- At the back of a robot's hollow lower arm, covers part of a cable opening and holds the bundle just inside it.
- Datum: the centre of four M6 threads on a rectangle 90 mm wide and 124 mm high, in a milled upright face.
- The opening is 70 mm wide, centred, and runs from 52 mm above the datum to 144 mm below it.
- The 30 mm bundle enters at the bottom of the opening, and needs at least 50 mm of free height there.
- Its bought clip sits on the inner side: one M6 screw, 24 mm right of centre and 34 mm below the datum.
- The clip is closed before the opening is covered.
- Load: a 100 N tug from the moving cable loop outside. Dusty hall.
- 1,500 a year.

The plate is a cover and a cable anchor at once: the fitter closes the clip in the open and then screws plate and cables on together.

It is cut by laser from 6 mm mild steel, and that thickness gives the clip's M6 thread six turns without a nut behind. At 108 × 148 mm it overlaps the opening by 19 mm at each side and 22 mm at the top. Its lower edge ends 74 mm below the datum, which leaves a mouth 70 mm high for the 30 mm bundle. The clip is then 40 mm above that edge, so a tug from outside is held just behind the mouth.

Four 6.6 mm holes take the M6 screws, 9 mm from the sides and 12 mm from the ends. The corners have a 6 mm radius. It needs no bends; the tapped hole and the rounding of its outline are the only machining after cutting.

Both rims of the outline are rounded to 2 mm for the sake of the lower edge. The clip holds the bundle only 2 mm behind the plate, so the moving cables bear on this edge where they turn out through the mouth, and would chafe if it were left square from the laser. The cutter follows the edge on round the corners, so that it leaves no sharp run-out beside the mouth.

The part in CadQuery (millimetres):

```python
"""Arm plate, drawn upside down about the datum: seen from outside the arm, x points left and y down. The inner face lies on z = 0."""

import cadquery as cq

TAPPED_PLATE = 6  # plates that carry M6 threads
CABLE_EDGE = 2  # rounding of an edge on which cables bear
CLEARANCE = {4: 4.5, 5: 5.5, 6: 6.6, 8: 9, 10: 11, 12: 13.5, 16: 17.5, 20: 22}

plate = (
    cq.Workplane("XY")
    .box(108, 148, TAPPED_PLATE, centered=(True, True, False))
    .edges("|Z")
    .fillet(6)
    .faces("|Z")
    .edges()
    .fillet(CABLE_EDGE)  # both rims of the outline, not the holes
)

result = (
    plate.faces(">Z")
    .workplane(origin=(0, 0, 0))
    .rarray(90, 124, 2, 2)
    .hole(CLEARANCE[6])
    .faces(">Z")
    .workplane(origin=(0, 0, 0))
    .pushPoints([(-24, 34)])
    .hole(6)
)
```
